An infrared distance sensor of about 4 g has to stand upright at the front of a classroom rover and look straight ahead, its middle 25 mm above the lower deck. Its two ears take M3 screws, 37 mm apart on a vertical line; the deck is 4 mm thick and offers a slot of 8.2 × 3.4 mm across the rover's centreline, with a 3.4 mm hole 12 mm to each side of it. A turntable turns 50 mm above the deck, a bearing housing stands 7.5 mm behind the sensor's ears, the only loads are knocks, and 200 are needed a year.

With so light a sensor, knocks are all that counts. A flat plate standing on edge is stiff against those from the side; one from the front bends it across its 3 mm. There, 20 N at the sensor's middle puts about 11 N/mm² on the section through the nuts and the lower hole, and cast acrylic breaks at about 70. I cut it by laser from 3 mm black acrylic.

An 8 mm tab locates it in the deck's slot. The tab is 3.6 mm deep, so it doesn't stand out below the 4 mm deck. On each side, 12 mm out, a T-slot holds an M3 nut, and a screw from below pulls the plate's edge down onto the deck. This needs no bracket and no thread in acrylic.

The foot is 38 mm wide, which leaves about 4 mm of sheet outside each nut. The sensor's holes lie 6.5 and 43.5 mm up. The plate ends at 48 mm, 2 mm under the turntable, and narrows toward a rounded top. At 3 mm thick it leaves 4.5 mm to the housing for nuts and screw ends.

The model, in CadQuery:

```python
"""Ranger plate, lying flat: y points up from the deck's top, and z = 0 is the sensor's side. GROUND and RANGER_Z count from the floor."""

import cadquery as cq

PLATE, DECK = 3, 4  # cast acrylic
M3_CLEAR = 3.4
TAB = 8
TAB_H = DECK - 0.4
SLOT_DEPTH, SLOT_NUT_AT, SLOT_NUT = 9, 5, (5.7, 2.6)  # T-slot for a captive ISO 4032 M3 nut
GROUND = 18
LOWER_TOP = GROUND + DECK
RANGER_Z = 47
RANGER_PITCH = 37
RANGER_PLATE_W, RANGER_PLATE_H, RANGER_PLATE_TOP, RANGER_SLOTS = 38, 48, 16, (-12, 12)  # the turntable passes over its top, even 0.9 lower, when the three 3 mm plates stacked under it are cut from the thinnest sheet, 2.7


def tabs(places, length=TAB):
    """The places lie on the edge that the tabs stand out from."""
    return cq.Workplane("XY").pushPoints(places).rect(length, 2 * TAB_H).extrude(PLATE)


def nut_slots(xs):
    """T-slots that rise from the edge y = 0."""
    return (
        cq.Workplane("XY")
        .pushPoints([(x, SLOT_DEPTH / 2) for x in xs])
        .rect(M3_CLEAR, SLOT_DEPTH)
        .extrude(PLATE)
        .pushPoints([(x, SLOT_NUT_AT + SLOT_NUT[1] / 2) for x in xs])
        .rect(*SLOT_NUT)
        .extrude(PLATE)
    )


half, top = RANGER_PLATE_W / 2, RANGER_PLATE_TOP / 2
plate = (
    cq.Workplane("XY")
    .polyline([(-half, 0), (half, 0), (half, RANGER_Z - LOWER_TOP), (top, RANGER_PLATE_H), (-top, RANGER_PLATE_H), (-half, RANGER_Z - LOWER_TOP)])
    .close()
    .extrude(PLATE)
    .edges("|Z")
    .edges("not <Y")
    .fillet(4)
    .union(tabs([(0, 0)]))
    .cut(nut_slots(RANGER_SLOTS))
    .faces(">Z")
    .workplane(origin=(0, 0, 0))
    .pushPoints([(0, RANGER_Z - LOWER_TOP + k * RANGER_PITCH / 2) for k in (-1, 1)])
    .hole(M3_CLEAR)
)

result = plate
```
